A sliding carriage must travel 70 ± 0.5 mm, set once at assembly. At each end of the travel one of these parts holds a stop screw for it. Datum: the point where the carriage's edge comes to rest, with distances counted away from the carriage.

- **Carriage edge:** 9 mm high, its middle 17.5 mm above a base plate.
- **Stop screw (bought):** M6 × 25 with a urethane-faced head 9 mm across and 6 mm long, and a hexagon socket in its tail. Its face belongs at the datum, must be adjustable both ways, and must then lock.
- **Base plate:** aluminium, 10 mm thick, can be tapped.
- **Load:** the air cylinder holds the carriage against the stop with 245 N.
- **Room:** the cylinder's body stands 20 mm to one side of the screw's axis.
- **Quantity:** two to a machine, 800 a year.

Bar of 12 × 25 mm already has the section this block needs. Sawing off 36 mm leaves only drilling and tapping, done in a jig, and then anodising.

The M6 thread runs through the 12 mm thickness, which is twice its diameter, at 17.5 mm height so that the screw meets the middle of the carriage's edge. A quarter turn moves the stop 0.25 mm, fine enough for ± 0.5 mm. The block stands 10 mm behind the stopping point. The screw's 6 mm head therefore has 4 mm to go back, and 9 mm of thread remains behind the block for a lock nut.

Two M5 screws go down through the block, 12 mm to each side of the stop screw. The push tips the block over its edge, 6 mm from their line: 245 × 17.5/6 = 715 N, or about 360 N each, which is little for an M5. At 18 mm to each side, the block clears the cylinder by 2 mm.

The model, in FreeCAD:

```python
"""Dock stop."""

import FreeCAD as App
import Part
from FreeCAD import Vector

SIDES = (-1, 1)
Y, Z = Vector(0, 1, 0), Vector(0, 0, 1)
CLEAR = {3: 3.4, 4: 4.5, 5: 5.5, 6: 6.6, 8: 9}  # ISO 273 medium
GUIDE = (27, 13, 35)
GUIDE_H = GUIDE[1]
CARRIAGE_T = 9
DOCK_STOP = (36, 12, 25)
DOCK_STOP_GAP = 10
DOCK_STOP_HOLES = [(s * 12, DOCK_STOP_GAP + DOCK_STOP[1] / 2) for s in SIDES]
STOP_SCREW = (6, 25)
STOP_SCREW_Z = GUIDE_H + CARRIAGE_T / 2


def make_dock_stop():
    """From the face of its screw's head."""
    w, t, h = DOCK_STOP
    stop = Part.makeBox(w, t, h, Vector(-w / 2, DOCK_STOP_GAP, 0))
    holes = [Part.makeCylinder(CLEAR[5] / 2, h, Vector(x, y, 0), Z) for x, y in DOCK_STOP_HOLES]
    holes.append(Part.makeCylinder(STOP_SCREW[0] / 2, t, Vector(0, DOCK_STOP_GAP, STOP_SCREW_Z), Y))
    return stop.cut(holes)


result = make_dock_stop()
Part.show(result)
```
